- Opens and shuts a two-finger gripper: a motor above turns it, and it drives two steel racks in opposite directions.
- Datum: lower face of the gripper's body, on the axis, measured upward.
- Racks lie in a channel from 0 to 6 mm, with pitch lines 3 mm either side of the axis; module 0.3, 20° pressure angle. A plate closes the channel below.
- Above the channel the body has an 8.06 mm bore up to 60 mm, in which the shaft turns.
- The motor's 4 mm shaft comes down to 56 mm. The motor's plate begins at 68 mm.
- Each rack moves 13 mm. Motor torque: 0.04 Nm at peak.
- Greased, indoors, with some sample dust.
- 100 a year.

Pitch lines 3 mm from the axis mean a 6 mm pinion: 20 teeth of module 0.3. A separate pinion this small would leave little metal round a bore, so the teeth are hobbed from the solid on a turned brass shaft. C360 cuts cleanly and runs well against steel racks.

The teeth are 5.4 mm long, 0.3 mm clear of the channel at both ends. Above them a 5 mm neck, below the teeth's root, gives the hob 7 mm to run out. An 8 mm journal follows, with 0.06 mm of play in the body.

Peak torque puts 0.04 / 0.003 / 2 = 6.7 N on each rack, which bends a tooth with about 13 MPa.

The top is a 4.02 mm socket, 13 mm deep, with an M2 set screw for the motor's shaft. It ends 1 mm under the motor's plate.

The part in CadQuery (millimetres):

```python
"""Jaw shaft. z points up, and the lower face of the gripper's body lies at z = -104."""

from math import acos, cos, degrees, pi, radians, sin, sqrt
import cadquery as cq

MOTOR_DECK = -36
JAW_MODULE = 0.3
JAW_PINION = 20
HEAD_LOW = -104
CHANNEL_H = 6


def polar(r, angle):
    return r * cos(radians(angle)), r * sin(radians(angle))


def gear(plane, module, teeth, backlash=0.06):
    """Involute teeth of 20 degrees, one of them on +x."""
    r = module * teeth / 2
    base, root, tip = r * cos(radians(20)), r - 1.25 * module, r + module
    involute = lambda radius: sqrt(max(radius / base, 1) ** 2 - 1) - acos(min(base / radius, 1))
    half = lambda radius: degrees((pi * module / 2 - backlash) / (2 * r) + involute(r) - involute(radius))
    flank = [base, (base + tip) / 2, tip]
    wire = plane.moveTo(*polar(root, -half(root)))
    for k in range(teeth):
        angle = k * 360 / teeth
        rise, fall = ([polar(q, angle + side * half(q)) for q in flank] for side in (-1, 1))
        if k:
            wire = wire.lineTo(*polar(root, angle - half(root)))
        wire = (
            wire.lineTo(*rise[0])
            .threePointArc(rise[1], rise[2])
            .lineTo(*fall[2])
            .threePointArc(fall[1], fall[0])
            .lineTo(*polar(root, angle + half(root)))
        )
    return wire.close()


JAW_SET_Z = -40.5
CHANNEL_Z = HEAD_LOW + CHANNEL_H
JAW_SOCKET = 13
JAW_BACKLASH = 0.04
JAW_TEETH_Z, JAW_NECK_D, JAW_NECK_L = (HEAD_LOW + 0.3, CHANNEL_Z - 0.3), 5, 7     # the neck is the hob's run-out

low, top, journal = JAW_TEETH_Z[0], MOTOR_DECK - 1, JAW_TEETH_Z[1] + JAW_NECK_L

pinion = gear(
    cq.Workplane("XY", origin=(0, 0, low)), JAW_MODULE, JAW_PINION, JAW_BACKLASH
).extrude(JAW_TEETH_Z[1] - low)

shaft = (
    cq.Workplane("XZ")
    .polyline([
        (0, low), (JAW_NECK_D / 2, low), (JAW_NECK_D / 2, journal), (3.7, journal),
        (4, journal + 0.3), (4, top - 0.3), (3.7, top), (0, top),
    ])
    .close()
    .revolve(360, (0, 0, 0), (0, 1, 0))
    .union(pinion)
)

socket = cq.Workplane("XY", origin=(0, 0, top)).circle(4.02 / 2).extrude(-JAW_SOCKET)
set_screw = cq.Workplane("YZ", origin=(4, 0, JAW_SET_Z)).circle(2 / 2).extrude(-3)

result = shaft.cut(socket).cut(set_screw)
```
